Inner half of the vacuum gland on a 50 mm quartz tube. Sizes in mm along the tube's axis, from the sleeve's inner face at z = 0 outward.
- Two O-rings, 49 × 5, seal on the tube, centred at z 6 and 21 when tight and squeezed by 15 to 25%. When slack they must lie free.
- A spacer between them has 45° cones that meet the tube's surface 4.8 from each ring's centre.
- The outer half has a 60.3 nose that enters the sleeve. It is drawn up by three M5 screws on an 80 circle and stops on the sleeve's face at z 29.
- One screw runs on into a 3 thick saddle, which bears on the flange's back at z 24 and cradles the body at radius 33.
- The flange passes through a 108 opening.
- Steel stays 0.5 or more off the quartz. Rough vacuum, oxygen, up to 90 °C in use and 150 °C when baked out. 300 a year.

Apart from its three screw holes, the sleeve is round about one axis, so it is turned from 304 stainless, which suits vacuum and oxygen without a coating.

The tube passes a 51.5 mm bore with 0.75 mm clear all round. The seal bore is 60.5 mm; a ring on the tube measures about 60, so it lies free until the screws are tightened. At the inner end a 45° cone runs from 59 down to 51.5 mm. With the spacer's cone it makes a right-angled seat, 9.6 mm wide on the tube. That holds a circle of 4.0 mm, so 5 mm cord is squeezed by 20%.

The body is 66 mm across to lie in the saddle, which leaves a 2.75 mm wall. The flange is 92 mm across and 5 mm thick, with M5 threads right through, so the long screw can go on into the saddle. A 2 mm long chamfer at the mouth leads the rings in.

CAD program (FreeCAD, mm):

```python
"""Outlet sleeve."""

import math
import FreeCAD as App
import Part
from FreeCAD import Vector


def polar(radius, angle):
    return radius * math.cos(math.radians(angle)), radius * math.sin(math.radians(angle))


M5 = (5, 0.8)
TUBE_D = 50
SLEEVE_D, SLEEVE_L = 66, 29
TUBE_BORE, SEAL_BORE = 51.5, 60.5  # quick coupling for a 50 tube; with the screws slack, the rings lie free in the bore
RING_Z = (6, 21)
RING_SEAT, WEDGE_D = 9.6, 59  # drawn up, two cones make a right-angled seat, so wide on the tube, that squeezes each ring by 20%
FLANGE_T = 5
OUTLET_FLANGE = (92, 80)  # across, bolt circle
WEDGE_GAP = (RING_SEAT + TUBE_D - WEDGE_D) / 2
SLEEVE_LIP = RING_Z[0] - WEDGE_GAP
OUTLET_BOLTS = [polar(OUTLET_FLANGE[1] / 2, 120 * k) for k in range(3)]


def turned(*points):
    """Half a section through z, from (diameter, z) pairs."""
    corners = [Vector(d / 2, 0, z) for d, z in points]
    return Part.Face(Part.makePolygon(corners + corners[:1]))


def flange_rim(d, z):
    """The chamfered rim of a bolted flange that begins at z."""
    return (d - 1, z), (d, z + 0.5), (d, z + FLANGE_T - 0.5), (d - 1, z + FLANGE_T)


def cone(z, side, *across):
    """The inner (-1) or outer (1) flank of the seat of the ring at z, at these diameters."""
    return [(d, z + side * (RING_SEAT + TUBE_D - d) / 2) for d in across]


z = SLEEVE_L - FLANGE_T
section = turned((TUBE_BORE + 1, 0), (SLEEVE_D - 2, 0), (SLEEVE_D, 1), (SLEEVE_D, z), *flange_rim(OUTLET_FLANGE[0], z), (SEAL_BORE + 2, SLEEVE_L), (SEAL_BORE, SLEEVE_L - 2),
                 (SEAL_BORE, SLEEVE_LIP), *cone(RING_Z[0], -1, WEDGE_D, TUBE_BORE), (TUBE_BORE, 0.5))
sleeve = section.revolve(Vector(0, 0, 0), Vector(0, 0, 1), 360)
holes = [Part.makeCylinder(M5[0] / 2, FLANGE_T + 2, Vector(x, y, z - 1)) for x, y in OUTLET_BOLTS]

result = sleeve.cut(holes)
Part.show(result)
```
